This part carries a push-button drinking tap on a G1/2 nipple, 12 to 14 mm long, and leads water at up to 5 bar through a valve to a jet. From a datum on the level valve axis, the nipple enters 62.5 mm away, on an axis falling at 28 degrees; on the other side the upright nozzle stands 57 mm away (M8 x 0.75, 11.5 mm shank 6 mm deep), with a guard's 25.5 mm foot 21 mm above datum; the valve's shoulder seats 23 mm in front and needs a 21.6 mm sealing bore 3 mm deep at the mouth, an M20 x 1 thread, a 14 mm sealing bore, outlets 12.5 mm behind the shoulder and 32 mm of depth. The nipple must squeeze a 19.2 x 5 mm rubber-rimmed regulator by 1 mm, an M7 x 0.5 throttle screw, sealed in a 9 mm bore and kept captive by a 2 x 12 mm pin, crosses the supply, 500 N may press down 23.5 mm beyond the jet, and 3,000 a year are wanted with little hand finishing.

Neck and arm meet at a barrel and the riser stands on the arm, and welding them would cost 9,000 dressed joints a year. So this is one investment casting in 316 stainless, with blended junctions and ceramic cores for the waterways. Only the ports and the casting's gate are machined.

The socket is 16 mm deep. That puts the regulator's face 11 mm in, where a 12 mm nipple squeezes it by 1 mm. The thread stops at 9.5 mm and runs out in a 21.3 mm relief, so the nipple's end passes freely.

That relief takes the whole bending moment: 500 N x 127 mm on a 25 x 21.3 mm tube (726 mm³) gives 88 MPa, under half of the cast steel's proof stress. The arm is 20.5 mm thick round a 12.5 mm way.

A cored ring, 31 mm across, surrounds the valve's outlets, so they need no alignment. The chamber behind the valve ends in a 6 mm radius, which leaves a thick path for feeding the barrel's wall as it freezes.

CAD program (CadQuery, mm):

```python
"""Body."""

from math import cos, radians, sin, sqrt, tan
import cadquery as cq

BARREL_D, BARREL_FRONT, BARREL_BACK, EDGE_R = 38, 23, 13.5, 0.6
ARM_D, ARM_L, BLEND_R = 20.5, 68, 2.5
RISER_D, RISER_X, RISER_H, FLANGE_D, FLANGE_T = 20, 57, 21, 28.5, 1.6
INLET_ANGLE, INLET_L, COLLAR_D = 28, 62.5, 24.5
NECK_D, NECK_L, NECK_R, SHOULDER_R = 20, 25.5, 1, 3
HEX_AF, HEX_FROM, HEX_TO, HEX_CORNER_D, HEX_TURN, HEX_R, HEX_CHAMFER = 25, 34.5, 57, 29, 30, 2, 1.2
SOCKET_D = 20.955
SOCKET_DRILL = 19
SOCKET_THREAD_L, SOCKET_L = 9.5, 16  # a nipple 12 to 14 long squeezes the regulator's rim on the flat floor
SOCKET_RELIEF_D, SOCKET_RELIEF_W = 21.3, 4  # the thread runs out here, so the nipple's end passes on to the rim
MOUTH_D, MOUTH_L, SEAL_D, SEAL_TO = 21.6, 3, 14, 1  # bores for the housing's two O-rings
GALLERY_D, GALLERY_FROM, GALLERY_TO = 31, 8, 13.5  # cored ring round the housing
CHAMBER_D, CHAMBER_BACK, DOME_R = 13, 10, 6  # cored room behind the seat; its domed end leaves a thick way from the feeder to the barrel's wall
WAY_D, WAY_FROM, WAY_TO, LINK_D, LINK_X, CORE_R = 12.5, 9, 64, 5.5, 12.5, 2  # cored waterway in the arm
FEED_D, FEED_OFF, FEED_L = 7, 3.5, 35  # cored waterway in the neck
PORT_D, PORT_OFF = 3, 5  # drilled port that the flow screw throttles; it opens inside the regulator's rim
LEAD = 0.4
HOUSING_M = 20
FLOW_AT = 40.5
FLOW_BORE_D = 9
FLOW_HEAD_L = 5.2
FLOW_NECK_D = 4
FLOW_M, FLOW_PITCH, FLOW_TAP_L, FLOW_HOLE_L = 7, 0.5, 20, 21
PIN_D, PIN_L, PIN_AT, PIN_PROUD, PIN_PLAY = 2, 12, 10, 1, 0.1  # a pin across its neck keeps it captive, and the regulator keeps the pin
FLOW_RECESS_L = FLOW_HEAD_L + PORT_D  # its head seats when its end has crossed the port
SHANK_D = 11.5
SHANK_IN = 6
NOZZLE_M = 8
ARM = cq.Plane(origin=(0, 0, 0), xDir=(0, 0, 1), normal=(-1, 0, 0))
VALVE = cq.Plane.XZ()
RISER = cq.Plane.XY(origin=(-RISER_X, 0, 0))
INLET = cq.Plane(
    origin=(0, 0, 0),
    xDir=(-sin(radians(INLET_ANGLE)), 0, -cos(radians(INLET_ANGLE))),
    normal=(cos(radians(INLET_ANGLE)), 0, -sin(radians(INLET_ANGLE))),
)
AWAY = cq.Vector(sin(radians(HEX_TURN)), cos(radians(HEX_TURN)), 0)  # across the inlet, away from the flow screw's head
FLOW = cq.Plane(
    origin=INLET.toWorldCoords(AWAY * (-HEX_AF / 2) + cq.Vector(0, 0, FLOW_AT)),
    xDir=INLET.zDir,
    normal=INLET.toWorldCoords(AWAY * -1),
)
PIN_PLACE = AWAY * (PIN_AT - HEX_AF / 2) + AWAY.cross(cq.Vector(0, 0, 1)) * ((FLOW_NECK_D + PIN_D) / 2 + PIN_PLAY)


def within(low, high):
    """Selects the edges that lie wholly in a box."""
    return cq.selectors.BoxSelector(low, high, boundingbox=True)


def inlet_hexagon():
    # the shoulder's arc runs from the hexagon's corner down to the neck
    corner = cq.Vector(HEX_CORNER_D / 2, HEX_FROM, 0)
    chord = cq.Vector(NECK_D / 2, NECK_L, 0) - corner
    inward = cq.Vector(-1, 0.15, 0).normalized()
    radius = chord.dot(chord) / (2 * chord.dot(inward))
    centre = corner + inward * radius
    # a fillet of SHOULDER_R leads from the neck into that arc
    fillet_x = NECK_D / 2 + SHOULDER_R
    fillet_y = centre.y - sqrt((radius + SHOULDER_R) ** 2 - (fillet_x - centre.x) ** 2)
    touch = centre + (cq.Vector(fillet_x, fillet_y, 0) - centre) * (radius / (radius + SHOULDER_R))
    turned = (
        cq.Workplane("XZ")
        .moveTo(0, 0)
        .lineTo(NECK_D / 2, 0)
        .lineTo(NECK_D / 2, fillet_y)
        .tangentArcPoint((touch.x, touch.y), relative=False)
        .tangentArcPoint((HEX_CORNER_D / 2, HEX_FROM), relative=False)
        .lineTo(HEX_CORNER_D / 2, HEX_TO - HEX_CHAMFER)
        .lineTo(COLLAR_D / 2, HEX_TO)
        .lineTo(COLLAR_D / 2, INLET_L - EDGE_R)
        .tangentArcPoint((COLLAR_D / 2 - EDGE_R, INLET_L), relative=False)
        .lineTo(0, INLET_L)
        .close()
        .revolve(360, (0, 0, 0), (0, 1, 0))
    )
    hexagon = (
        cq.Workplane("XY")
        .polygon(6, HEX_AF / cos(radians(30)))
        .extrude(INLET_L)
        .edges("|Z")
        .fillet(HEX_R)
        .rotate((0, 0, 0), (0, 0, 1), HEX_TURN)
    )
    return turned.intersect(hexagon)


def body_outside():
    """Barrel, arm, riser and inlet, blended into one."""
    body = (
        cq.Workplane(VALVE)
        .workplane(offset=-BARREL_BACK)
        .circle(BARREL_D / 2)
        .extrude(BARREL_BACK + BARREL_FRONT)
        .edges("%CIRCLE")
        .fillet(EDGE_R)
    )
    # each joint's edges lie in the box given last
    for plane, d, length, blend, joint in (
        (ARM, ARM_D, ARM_L + 2 * BLEND_R, BLEND_R, within((-20, -11.25, -11.25), (-15, 11.25, 11.25))),
        (RISER, RISER_D, RISER_H, BLEND_R, within((-68, -11, 1), (-46, 11, 11.25))),
        (INLET, NECK_D, NECK_L, NECK_R, within((8.5, -11, -17.5), (20, 11, 2.5))),
    ):
        body = body.union(cq.Workplane(plane).circle(d / 2).extrude(length))
        body = body.edges(joint).fillet(blend)
    beyond = cq.Workplane("YZ", origin=(-ARM_L, 0, 0)).rect(2 * ARM_D, 2 * ARM_D).extrude(-3 * BLEND_R)
    body = body.cut(beyond).faces("<X").edges().fillet(EDGE_R)
    flange = cq.Workplane(RISER).workplane(offset=RISER_H - FLANGE_T).circle(FLANGE_D / 2).extrude(FLANGE_T)
    body = body.union(flange)
    body = body.edges(within((-68, -11, 19), (-46, 11, 20))).fillet(EDGE_R)
    return body.union(cq.Workplane(obj=inlet_hexagon().val().moved(INLET.location)))


def waterways():
    """The rooms that the ceramic core leaves in the casting."""
    core = cq.Workplane("XY")
    for plane, start, centre, d, length, end_r in (
        (VALVE, GALLERY_FROM, (0, 0), GALLERY_D, GALLERY_TO - GALLERY_FROM, CORE_R),
        (VALVE, -CHAMBER_BACK, (0, 0), CHAMBER_D, CHAMBER_BACK + GALLERY_TO + DOME_R, DOME_R),
        (ARM, WAY_FROM, (0, 0), WAY_D, WAY_TO - WAY_FROM, CORE_R),
        (VALVE, 0, (-LINK_X, 0), LINK_D, GALLERY_TO - CORE_R, CORE_R),
        (INLET, 0, (AWAY.x * FEED_OFF, AWAY.y * FEED_OFF), FEED_D, FEED_L, CORE_R),
    ):
        room = (
            cq.Workplane(plane)
            .workplane(offset=start)
            .pushPoints([centre])
            .circle(d / 2)
            .extrude(length)
            .edges("%CIRCLE")
            .fillet(end_r)
        )
        core = core.add(room) if core.size() == 0 else core.union(room)
    return core


def bore(port, d, lead, angle, depth):
    """A bore down from the port's workplane, with a conical lead at its mouth."""
    tool = (
        cq.Workplane("XZ")
        .polyline(
            [
                (0, 0),
                (d / 2 + lead, 0),
                (d / 2, -lead / tan(radians(angle / 2))),
                (d / 2, -depth),
                (0, -depth),
            ]
        )
        .close()
        .revolve(360, (0, 0, 0), (0, 1, 0))
    )
    return cq.Workplane(obj=tool.val().moved(port.plane.location))


mouth = cq.Workplane(VALVE).workplane(offset=BARREL_FRONT)
seal = cq.Workplane(VALVE).workplane(offset=GALLERY_FROM)
nozzle = cq.Workplane(RISER).workplane(offset=RISER_H)
socket = cq.Workplane(INLET).workplane(offset=INLET_L)
flow = cq.Workplane(FLOW)

body = (
    body_outside()
    .cut(waterways())
    .cut(bore(mouth, MOUTH_D, LEAD, 60, MOUTH_L))
    .copyWorkplane(mouth)
    .pushPoints([(0, 0)])
    .hole(HOUSING_M, BARREL_FRONT - GALLERY_TO + CORE_R)
    .cut(bore(seal, SEAL_D, LEAD, 60, GALLERY_FROM - SEAL_TO))
    .cut(bore(nozzle, SHANK_D, LEAD, 60, SHANK_IN))
    .copyWorkplane(nozzle)
    .pushPoints([(0, 0)])
    .hole(NOZZLE_M, RISER_H)
    .cut(bore(socket, SOCKET_D, LEAD / 2, 90, SOCKET_THREAD_L))
    .copyWorkplane(socket)
    .pushPoints([(0, 0)])
    .hole(SOCKET_DRILL, SOCKET_L)
    .pushPoints([(PIN_PLACE.x, PIN_PLACE.y)])
    .hole(PIN_D + PIN_PLAY, SOCKET_L + PIN_L - PIN_PROUD)
    .pushPoints([(AWAY.x * PORT_OFF, AWAY.y * PORT_OFF)])
    .hole(PORT_D, INLET_L - FEED_L + 2 * CORE_R)
    .copyWorkplane(cq.Workplane(INLET).workplane(offset=INLET_L - SOCKET_THREAD_L))
    .pushPoints([(0, 0)])
    .hole(SOCKET_RELIEF_D, SOCKET_RELIEF_W)
    .cut(bore(flow, FLOW_BORE_D, LEAD, 60, FLOW_RECESS_L))
    .copyWorkplane(flow)
    .pushPoints([(0, 0)])
    .hole(FLOW_M, FLOW_TAP_L)
    .pushPoints([(0, 0)])
    .hole(FLOW_M - FLOW_PITCH, FLOW_HOLE_L)
)

result = body
```
